An ultrasonic horn welds wire at 60 kHz. Piezo rings at its rear end drive it, and a mass behind them closes the stack. This brief covers that mass.

The mass bears on the last piezo electrode.

- The four piezo rings are 12 mm outside and 5 mm inside. They crack if they are pressed unevenly.
- An M4 cap screw with a 7 mm head passes through everything on the axis and clamps the stack to the horn.
- The last electrode is grounded, as are screw and horn.
- Horn, rings and electrodes measure 116.8 mm. With the mass, the whole should ring in three half waves; one is about 42 mm in steel (5,000 m/s / 120,000 s⁻¹).
- Solder tabs run back past the mass, 6.35 mm from the axis with their insulation. Don't touch them.
- Clean, dry room. Yearly need: 200.

This piece has two tasks: to spread the screw's force over the brittle rings, and to bring the stack to its working length. A thick steel washer does both, turned from 303 stainless bar with flat faces.

**Outside 12 mm.** It covers the piezo rings fully, and stays 0.35 mm clear of the insulated tabs.

**Bore 4.2 mm, with a chamfer of 0.3 mm at 45° on both ends.** The M4 screw passes freely. The fillet under its 7 mm head can be up to 4.7 mm across: a plain bore is 0.5 mm too narrow for that, and the head would ride on its sharp edge. The chamfers open the ends to 4.8 mm, so the head lies flat on a broad seat, whichever way round the mass is fitted. They stay inside the rings' 5 mm bore, and so take no support from the rings.

**Thickness 5 mm.** From the head the pressure spreads at roughly 45°, so it reaches the 12 mm rim after 2.5 mm, well before the rings. The whole becomes 121.8 mm long, against 125 mm for three half waves in steel. Sound travels more slowly in the piezo rings, which takes up part of the difference. The exact frequency has to be found by test.

Bare stainless conducts, so the mass can lie directly against the grounded electrode.

The part in CadQuery (millimetres):

```python
"""Back mass."""

import cadquery as cq

HORN_D = (4, 8, 12)
BACK_MASS = 5
BORE_CHAMFER = 0.3  # on both ends; clears the fillet under the screw's head


def make_ring(bore, outside, length):
    return cq.Workplane("XY").circle(outside / 2).circle(bore / 2).extrude(length)


result = make_ring(4.2, HORN_D[2], BACK_MASS).edges(cq.selectors.RadiusNthSelector(0)).chamfer(BORE_CHAMFER)
```
